- Job: close the lower end of a machine stand's leg and pass its load to a levelling foot.
- Datum: the leg's centre line.
- Above: a mild steel tube, 140 x 140 mm outside, 6 mm wall, 12 mm outside corner radius.
- Below: a levelling foot with an M20 stud on the centre line, locked by a nut 30 mm across flats. The stud may rise into the tube.
- Load: 12 kN downward. This is a quarter of a 2,250 kg machine plus half of a 1,300 kg workpiece set near one corner.
- Cover panels lie against the leg, so nothing may stand out past its faces.
- Indoor use; the finished stand is coated as a whole.
- Needed: 800 a year.

The load enters at the centre and leaves through the tube's walls, so the plate must resist bending and hold the stud's thread.

I laser cut it from S235, which welds to the leg. The outline repeats the tube: 140 mm square with 12 mm corners. A square edge would leave the weld no room: the bead would stand out under the panels, and grinding it flush would take most of the weld away. So a 4 mm x 45° chamfer is milled round the upper edge after cutting; the weld fills this and is ground flush, so the panels stay flat.

Thickness is 20 mm. Taken as a strip between opposite walls, less the hole, the stress is 12,000 x 134 / 4 / (120 x 20² / 6) = 50 MPa. At 10 mm it would be 200 MPa, close to yield, and the M20 thread would have only four turns. At 20 mm it has eight.

The thread is tapped after welding, so heat cannot distort it.

The part in CadQuery (millimetres):

```python
"""Stand foot plate."""

import cadquery as cq

POST = 140
POST_R = 12
POST_PLATE = 20
WELD_BEVEL = 4  # room for the weld to the leg, which is ground flush

thread = 20

plate = (
    cq.Workplane("XY")
    .box(POST, POST, POST_PLATE, centered=(True, True, False))
    .edges("|Z")
    .fillet(POST_R)
    .faces(">Z")
    .edges()
    .chamfer(WELD_BEVEL)
    .faces(">Z")
    .workplane(origin=(0, 0, POST_PLATE))
    .hole(thread)
)

result = plate
```
